Four of these per aircraft, 1,200 a year, stop a quadcopter's cross-shaped frame from twisting, each by joining two neighbouring beams that leave the centre at 45 degrees to either side of the panel's own direction. Taking the body's vertical axis and the deck's underside as datum, each beam has a flat aluminium side 24.5 mm from its centre line, free from 88 mm out and from 11 to 39 mm below the deck, and the deck offers two M3 screws 72.5 mm out and 12 mm to each side. Each joint to a beam carries up to 240 N of shear in dry, vibrating surroundings, while a 21 x 11 mm power plug on the centre line, 29.5 mm below the deck, and signal leads in grommets for 13 mm holes, 27 mm to each side and 15 mm below it, must get through. At two of the four panels, battery straps 20 mm wide and 1.2 mm thick also cross, flat against the deck's underside and centred 30 mm to each side.

A flat sheet is stiff in shear, so the panel is one piece of 1.21 mm 5052-H32, laser-cut and bent three times to a 1.5 mm inside radius.

Its face stands 78.5 mm out. At each side a 13 mm tab turns 45 degrees to lie along the beam, with 0.15 mm left for adhesive. About 11 x 28 mm of each tab is bonded, so 240 N gives some 0.8 MPa, little for an epoxy. The tabs also wedge the panel between the two beams, which takes up small errors of position.

A flange 36 mm long turns inward under the deck, with two 4.2 mm holes for clinch nuts. M3 clinch nuts call for at least 4.8 mm from their centres to the sheet's edge. The flange therefore reaches inward to 67.5 mm from the body's axis, which gives them 5 mm; 0.5 mm less flange would leave 4.5 mm, 0.3 mm too little. An arch 28 mm wide rises to 21.5 mm below the deck and clears the plug by 2.5 mm above and 3.5 mm at each side. Two 13 mm holes take the grommets.

CAD program (CadQuery, mm):

```python
"""Shear panel. Wedged and bonded between two neighbouring beams (the webs) and screwed to the deck, it keeps the frame from twisting.

x runs outward from the body's vertical axis; z = 0 lies 0.98 mm above the deck's underside, which is at DECK_Z.
"""

import math
import cadquery as cq

BOND = 0.15  # bond line
PLATE = 2
SHEET, THICK_SHEET, BEND_R = 1.21, 1.52, 1.5  # aluminium sheet and its inside bend radius
HULL_WALL = 1.5
FLOOR = -47
WEB_SHEET = 1.9
WEB_HALF = 22.6
PANEL_X, PANEL_TOP, PANEL_Z, PANEL_TAB = 78.5, 33, (-40, -12), 13  # inner face; half length of the top edge; height and length of the tabs
PANEL_FLANGE = (11, 18)  # width, which leaves the clinch nuts their edge distance, and half length; it lies between the straps
PANEL_NUT, PANEL_HOLE, PANEL_ARCH = (72.5, 12), (27, -16), (28, -22.5)  # the arch clears the main plug
NUT_HOLE = 4.2
DECK_POST = 20
LEAD_HOLE_D = 13
BOARD_T = 2
BOARD_SPACER = 6
TRAY_POST = 13
DOUBLER_Z = FLOOR + HULL_WALL
DOUBLER_TOP = DOUBLER_Z + THICK_SHEET
BOARD_Z = DOUBLER_TOP + BOARD_SPACER
BOARD_TOP = BOARD_Z + BOARD_T
TRAY_Z = BOARD_TOP + TRAY_POST
DECK_Z = TRAY_Z + PLATE + DECK_POST
PANEL_Y = PANEL_X - (WEB_HALF + WEB_SHEET + BOND) * math.sqrt(2)
PANEL_BEND = BEND_R + SHEET
PANEL_NUTS = [(PANEL_NUT[0], s * PANEL_NUT[1]) for s in (1, -1)]


def panel_face(half):
    """Half a shear panel from the front, out to a half width, below its flange's bend."""
    (bottom, shoulder), top = PANEL_Z, DECK_Z - PANEL_BEND
    return (
        cq.Workplane("YZ")
        .polyline([
            (0, bottom), (half, bottom), (half, shoulder), (PANEL_Y - PANEL_BEND, shoulder), (PANEL_TOP, top - SHEET),
            (PANEL_FLANGE[1], top - SHEET), (PANEL_FLANGE[1], top), (0, top),
        ])
        .close()
        .moveTo(*PANEL_HOLE)
        .circle(LEAD_HOLE_D / 2)
        .extrude(2 * PANEL_X)
    )


corner, along, across = cq.Vector(PANEL_X, PANEL_Y), cq.Vector(1, 1).normalized(), cq.Vector(1, -1).normalized()
inside, tip = corner + cq.Vector(SHEET, -SHEET * math.tan(math.pi / 8)), corner + along * PANEL_TAB
(width, half), outer, low = PANEL_FLANGE, PANEL_X + SHEET, DECK_Z - PANEL_BEND

arch = (
    cq.Workplane("YZ", origin=(0, 0, PANEL_Z[0]))
    .rect(PANEL_ARCH[0], 2 * (PANEL_ARCH[1] - PANEL_Z[0]))
    .extrude(2 * PANEL_X)
    .edges("|X")
    .fillet(4)
)

flange = (
    cq.Workplane("XZ")
    .moveTo(PANEL_X - width, DECK_Z)
    .lineTo(outer - PANEL_BEND, DECK_Z)
    .radiusArc((outer, low), PANEL_BEND)
    .lineTo(PANEL_X, low)
    .radiusArc((outer - PANEL_BEND, DECK_Z - SHEET), -BEND_R)
    .lineTo(PANEL_X - width, DECK_Z - SHEET)
    .close()
    .extrude(half, both=True)
)

panel = (
    cq.Workplane("XY")
    .polyline([(PANEL_X, 0), (outer, 0), inside, tip + across * SHEET, tip, corner])
    .close()
    .extrude(FLOOR)
    .edges(cq.selectors.NearestToPointSelector((corner.x, corner.y, FLOOR / 2)))
    .fillet(PANEL_BEND)
    .edges(cq.selectors.NearestToPointSelector((inside.x, inside.y, FLOOR / 2)))
    .fillet(BEND_R)
    .intersect(panel_face(PANEL_Y + PANEL_TAB))
    .mirror("XZ", union=True)
    .cut(arch)
    .union(flange)
)

nut_holes = (
    cq.Workplane("XY", origin=(0, 0, DECK_Z))
    .pushPoints(PANEL_NUTS)
    .circle(NUT_HOLE / 2)
    .extrude(2 * SHEET, both=True)
)

result = panel.cut(nut_holes)
```
